Outer half of a walking toy dog's rigid left front leg. Origin: hub centre.

- The sole is 53 mm below; nothing may stand more than 18 mm outward.
- Inner half: meets this one on a plane through the origin that leans 5° outward going down. Its socket's end wall reaches 0.6 mm outward.
- Hub screw, 2.3 x 8, on the axis: clamps both halves to the leg's carrier, which ends 0.4 mm inward.
- Paw screw, 2.3 x 8, from the inner side, 11 mm ahead and 34 below; its head bears 2.3 mm inside the seam.
- Cap, 24 mm across with a 1 mm edge, covers the hub screw. Its two hooks, 5.2 wide, stand 7 mm above and below the axis, with barbs to the rear that catch 8.4 mm below its seat. Its heel, 3 mm wide, reaches 4 mm below the seat, with its face 9.95 mm ahead of the axis; it must bear on a wall of this part, so that the cap can't slide off its hooks.
- Loads: 55 N up and 20 N fore-and-aft at the sole; 90 N pull on the cap.
- 200,000 a year.

White ABS, injection moulded with a 1.0 mm wall, gives a light leg with a clean outside face. No screw shows there: the paw screw comes from the inner side and the hub screw sits under the cap.

The hub has a recess of 24.15 mm, 1.0 mm deep, so the cap's edge lies flush. Below it a 20.4 mm cup has a 1.2 mm floor that rests on the inner half's socket. The hub screw therefore squeezes floor, socket and carrier together without bending the shell.

Two openings in the floor pass the cap's hooks. Beside each a skirt runs down to a ledge 8.2 mm below the seat, leaving the barb 0.2 mm of play.

The paw's boss stands 1 mm over the seam, which locates the halves and gives the screw 6.7 mm of thread. A 0.5 mm tongue lines up the shank's skins. A crease on this half and one on the inner half divide the paw into three toes.

The model, in FreeCAD:

```python
"""Left front outer shell."""

import math
import FreeCAD as App
import Part
from FreeCAD import Vector

WALL, STRUT, DRAFT = 1.0, 1.2, 0.6  # a strut is a rib that stands free
LAP, LAP_LIP = 0.5, 0.5  # the step in each seam, the lip outside it
ROOT = WALL / 2
GAP = 0.15  # between mouldings that meet
SLACK = 0.2
FAR = 45  # beyond any skin
PILOT = 1.8
PASS = 2.5
BOSS = 4.6
SPIGOT = 1.0  # a boss enters the tube opposite
STOUT_HOOK = (5.2, 1.8)
BARB = 0.6
SPLAY = 5
HUB_FLOOR = 1.2
HUB_D = 32
HUB_IN = -6.7
HUB_OUT = 7.6
CAP_D = 24
SHANK_HALF, TOE_HALF, TOE_MIDDLE, TOE_STEP = 11, 8.6, 3.1, 1.3
LEGS = {
    "front": dict(
        shank=[(-2, -11, 1.9), (-10.5, -14, 2.1), (-19, -20.3, 2.4), (-26, -27.3, 2.8), (-29, -33.8, 3), (-25, -42.5, 3), (-16.5, -51.3, 3),
               (-7, -51.2, 3), (0, -47, 2.7), (5.5, -39.5, 2.5), (8, -29.5, 2.4), (7.7, -20, 2.2), (4.5, -13, 1.9)],
        centre=(-10.5, -34), toes=(-21.5, -42.7), toe_r=10.2, screw=(-11, -34), wall=WALL)}
KEY_TOP, CUP_D = -0.4, 20.4  # the top of the carrier's square in the hub, and the cup under the cap
CAP_HOOK_AT, CAP_CATCH = 7, -1.6  # the hooks above and below the screw


def tan(degrees):
    return math.tan(math.radians(degrees))


CUP_FLOOR, CAP_SEAT = KEY_TOP + WALL + HUB_FLOOR, HUB_OUT - 1
CAP_HOOKS = ((STOUT_HOOK[1] - BARB) / 2, *STOUT_HOOK)  # outer face, width, thickness


def seam_x(at):
    """Where a left leg's seam lies at that height."""
    return -at[1] * tan(SPLAY)


def lofted(rings, depth, axis):
    """A smooth solid through rings of points, or the one that lies depth under its surface."""
    last, count, wires, steps = len(rings) - 1, len(rings[0]), [], [0.0]
    middle = rings[last // 2]
    for k in range(count):
        steps.append(steps[-1] + (middle[(k + 1) % count] - middle[k]).Length)
    for i, ring in enumerate(rings):
        points = []
        for k, p in enumerate(ring):
            along = Vector()
            if i < last:
                along = along + (rings[i + 1][k] - p).normalize()
            if i > 0:
                along = along + (p - rings[i - 1][k]).normalize()
            around = (ring[(k + 1) % count] - p).normalize() + (p - ring[k - 1]).normalize()
            points.append(p - around.cross(along).normalize() * depth)
        if i in (0, last):
            level = sum(p.dot(axis) for p in points) / count
            points = [p + axis * (level - p.dot(axis)) for p in points]
        curve = Part.BSplineCurve()
        curve.interpolate(Points=points, PeriodicFlag=True, Parameters=steps)
        wires.append(Part.Wire([curve.toShape()]))
    return Part.makeLoft(wires, True, False, False, 8)


def pebble(outline, centre, half, depth, cheek=2, splay=0):
    """A rounded body with that side outline, half wide to each side at its centre."""
    rings = []
    middle = Vector(centre[0], centre[1], 0)
    for k in range(-7, 8):
        out = math.sin(math.radians(12.5 * k))
        flat = [middle + (Vector(y, z, 0) - middle) * (1 - abs(out) ** n) ** (1 / cheek) for y, z, n in outline]
        rings.append([Vector(half * out - tan(splay) * p.y, p.x, p.y) for p in flat])
    return lofted(rings, depth, Vector(1, 0, tan(splay)).normalize())


def post(at, d, start, end=FAR, draft=DRAFT, corner=0):
    """A boss or hole along x: d across at its start, where its edge may be rounded, and wider by the draft."""
    length, base, way = abs(end - start), Vector(start, *at), Vector(end - start, 0, 0)
    if draft:
        solid = Part.makeCone(d / 2, d / 2 + length * tan(draft), length, base, way)
    else:
        solid = Part.makeCylinder(d / 2, length, base, way)
    if corner:
        solid = solid.makeFillet(corner, [e for e in solid.Edges if abs(e.CenterOfMass.x - start) < 0.01])
    return solid


def pilot(at, start, depth):
    """The hole in which a screw cuts its thread, from its mouth inward."""
    return post(at, PILOT + 0.1, start, start + depth, -DRAFT)


def wedge(at, x, long, wide, length, draft=DRAFT):
    """long by wide at x, and larger by the draft along x."""
    ends = []
    for rise in (0, length):
        y, z = long / 2 + rise * tan(draft), wide / 2 + rise * tan(draft)
        corners = [(-y, -z), (y, -z), (y, z), (-y, z), (-y, -z)]
        ends.append(Part.makePolygon([Vector(x + rise, at[0] + a, at[1] + b) for a, b in corners]))
    return Part.makeLoft(ends, True, True)


def block(x, y, z):
    """A box between those limits."""
    return Part.makeBox(x[1] - x[0], y[1] - y[0], z[1] - z[0], Vector(x[0], y[0], z[0]))


def slab(low, high):
    """All that lies between those distances outward from the leg's seam."""
    return block((-200, 200), (-200, 200), (low, high)).rotated(Vector(), Vector(0, 1, 0), 90 - SPLAY)


def lines(*points):
    return [Part.LineSegment(a, b) for a, b in zip(points, points[1:])]


def bend(before, corner, after, radius):
    """The arc that rounds a corner between two lines."""
    u, v = (before - corner).normalize(), (after - corner).normalize()
    half = u.getAngle(v) / 2
    reach = radius / math.tan(half)
    middle = corner + (u + v).normalize() * (radius / math.sin(half) - radius)
    return Part.Arc(corner + u * reach, middle, corner + v * reach)


def tangent_arc(start, end, tangent):
    """The arc that leaves its start along the tangent."""
    chord = end - start
    lean = Vector(tangent).normalize() + Vector(chord).normalize()
    return Part.Arc(start, start + lean * (chord.Length / lean.Length ** 2), end)


def turned(curves, angle):
    """A closed profile in the XY plane, revolved about x from that angle."""
    face = Part.Face(Part.Wire([curve.toShape() for curve in curves]))
    return face.revolve(Vector(), Vector(1, 0, 0), 360).rotated(Vector(), Vector(1, 0, 0), angle)


def hub(depth):
    r, band = HUB_D / 2 - depth, HUB_D / 2 * tan(SPLAY)
    x_in, x_out = HUB_IN + depth, HUB_OUT - depth * 0.9
    left, right, rim = Vector(-band, r, 0), Vector(band, r, 0), Vector(x_out, r - 3.5 + depth * 0.5, 0)
    corner = bend(left, Vector(x_in, r - 0.5, 0), Vector(x_in, 0, 0), 2 - depth)
    return turned([*lines(left, corner.StartPoint), corner,
                   *lines(corner.EndPoint, Vector(x_in, 0, 0), Vector(x_out, 0, 0), rim),
                   tangent_arc(right, rim, Vector(1, -0.03, 0)), *lines(right, left)], 90)


def toes(leg, depth):
    r, end = leg["toe_r"] - depth, TOE_HALF - depth
    crease = (TOE_MIDDLE - depth / 2, r - TOE_STEP)
    left, right = Vector(-crease[0], crease[1], 0), Vector(crease[0], crease[1], 0)
    three = turned([Part.Arc(left, Vector(0, r, 0), right),
                    tangent_arc(right, Vector(end, 3.4, 0), Vector(1, -0.02, 0)),
                    *lines(Vector(end, 3.4, 0), Vector(end + 0.2, 0, 0), Vector(-end - 0.2, 0, 0), Vector(-end, 3.4, 0)),
                    tangent_arc(left, Vector(-end, 3.4, 0), Vector(-1, -0.02, 0))], 30)
    return three.translated(Vector(seam_x(leg["toes"]), *leg["toes"]))


def shank(kind, depth):
    return pebble(LEGS[kind]["shank"], LEGS[kind]["centre"], SHANK_HALF, depth, splay=SPLAY)


def leg_skin(kind, depth=0):
    return shank(kind, depth).fuse(hub(depth)).fuse(toes(LEGS[kind], depth))


def tongue(kind):
    """What one half's outside gains beyond the seam: the inner part of its wall."""
    return shank(kind, LAP_LIP + 0.05).common(slab(-LAP, 0.2))


def leg_outer(kind):
    """The outer shell of a leg: a screw in the paw and one under the cap close it."""
    screw, centre = LEGS[kind]["screw"], (0, 0)
    seam, floor = seam_x(screw), KEY_TOP + WALL
    outer, wide, thick = CAP_HOOKS
    hooks, ledge = (CAP_HOOK_AT, -CAP_HOOK_AT), outer + 0.1
    skirts = [wedge((ledge + STRUT / 2 + 0.04, z), CAP_CATCH, STRUT, wide, floor - CAP_CATCH + 0.5) for z in hooks]

    # the seam's tongue, the cap's seat and cup, and the skirts that its hooks catch
    outside = leg_skin(kind).common(slab(0, 200))
    outside = outside.fuse([tongue(kind), post(screw, BOSS - 0.1, seam + 1, seam - SPIGOT, -DRAFT), *skirts])
    outside = outside.cut([post(centre, CAP_D + GAP, CAP_SEAT, draft=0),
                           post(centre, CUP_D, CUP_FLOOR, draft=2, corner=ROOT)])

    r, under = CUP_D / 2 + WALL, CAP_SEAT - WALL
    bottom, foot = Vector(floor, 0, 0), Vector(floor, r, 0)
    top, seat = Vector(under, r + (under - floor) * tan(2), 0), Vector(under, CAP_D / 2 + WALL, 0)
    low, high = bend(bottom, foot, top, ROOT + WALL), bend(foot, top, seat, ROOT)
    cup = turned([*lines(bottom, low.StartPoint), low, *lines(low.EndPoint, high.StartPoint), high,
                  *lines(high.EndPoint, seat, Vector(FAR, CAP_D / 2 + WALL + (FAR - under) * tan(2), 0), Vector(FAR, 0, 0), bottom)], -90)
    inside = leg_skin(kind, LEGS[kind]["wall"]).cut([cup, *skirts])
    inside = inside.cut(post(screw, BOSS, seam - SPIGOT - 0.5).cut(pilot(screw, seam - 2, 2 * SHANK_HALF)))
    inside = inside.fuse([block((0, CUP_FLOOR + 0.2), (outer - thick - BARB - SLACK, ledge - 0.01),
                                (z - wide / 2 - SLACK, z + wide / 2 + SLACK)) for z in hooks])
    inside = inside.fuse(post(centre, PASS, KEY_TOP - 1, CUP_FLOOR + 1, 0))
    return outside.cut(inside).removeSplitter()


result = leg_outer("front")
Part.show(result)
```
